A robot's hollow cast base is open underneath, and this lid keeps water and metal dust away from the cables inside, down to 1 m of water for half an hour. The opening is a circle of 370 mm diameter on the slewing axis, joined by a rectangular part that reaches 272 mm behind that axis and is 240 mm wide. Around it the casting has a flat rim, which can be tapped, in a recess 8 mm deep, 408 mm across at the circle and 302 mm wide at the rear, reaching 291 mm behind the axis; nothing may stand below the floor face, a 1 mm rubber gasket lies between lid and rim, and 1,500 a year are built.

The lid is flat, so it is laser-cut from DC01 sheet and zinc plated against the wash water. Its outline follows the recess with 1 mm to spare: a 406 mm disc with a 300 mm wide tail.

The sheet is 3 mm thick. One metre of water presses with 0.01 MPa. The opening has no rim between circle and tail, and the rubber lets the lid's edge tilt. So the sum takes a disc of 245 mm radius, which covers the whole opening, resting freely on its edge: 1.24 × 0.01 × 245² / 3² = 83 MPa. DC01 can be counted on for 140 MPa before it yields, so 3 mm holds.

A gasket leaks between screws that stand too far apart. So there are 26 holes for M6 screws, about 60 mm apart round the disc and about 50 mm apart on the tail. Low button heads, 3.3 mm high, fit the recess: 0.8 mm of squeezed gasket, 3 mm of plate and the head leave 0.9 mm above the floor.

The part in build123d (millimetres):

```python
"""Bottom plate."""

import math
from build123d import *

CENTRE = (0, 0)
FLOOR_PLATE_Z, FLOOR_PLATE_R = 3, 203
FLOOR_PLATE_TAIL = (-240, 100, 300)  # the tail's middle and length, which set its rear end, and its width; it is drawn on into the disc
FLOOR_SCREW_R, FLOOR_SCREW_STEP = 194, 18  # the screws that squeeze its gasket, round the disc
TAIL_SCREW_X, TAIL_PITCH_X, TAIL_PITCH_Y = -281, 48, 52  # and round the tail


def polar(radius, angle, centre=CENTRE):
    return centre[0] + radius * math.cos(math.radians(angle)), centre[1] + radius * math.sin(math.radians(angle))


def outline(corners):
    """A face through corners (x, y) or (x, y, radius)."""
    points = [c[:2] for c in corners]
    if sum(a[0] * b[1] - b[0] * a[1] for a, b in zip(points, points[1:] + points[:1])) < 0:
        points.reverse()
    with BuildSketch() as sketch:
        Polygon(*points, align=None)
        for x, y, radius in (c for c in corners if len(c) == 3):
            fillet(sketch.vertices().sort_by_distance((x, y, 0))[0], radius)
    return sketch.face()


def oblong(x0, x1, y0, y1, radius=0):
    return outline([(x, y, radius) if radius else (x, y) for x, y in ((x0, y0), (x1, y0), (x1, y1), (x0, y1))])


TAIL_SCREWS = [(TAIL_SCREW_X, TAIL_PITCH_Y * (k - 2.5)) for k in range(6)] + [(TAIL_SCREW_X + TAIL_PITCH_X * row, TAIL_PITCH_Y * k) for row in (1, 2) for k in (-2.5, 2.5)]
FLOOR_PLATE_SCREWS = [polar(FLOOR_SCREW_R, FLOOR_SCREW_STEP * (k + 0.5)) for k in range(-8, 8)] + TAIL_SCREWS


def bottom_outline():
    middle, length, width = FLOOR_PLATE_TAIL
    with BuildSketch() as sketch:
        Circle(FLOOR_PLATE_R)
        add(oblong(middle - length / 2, 0, -width / 2, width / 2, 12))
        with Locations(*FLOOR_PLATE_SCREWS):
            Circle(6.6 / 2, mode=Mode.SUBTRACT)
    return sketch.face()


with BuildPart() as plate:
    extrude(bottom_outline(), FLOOR_PLATE_Z)

result = plate.part
```
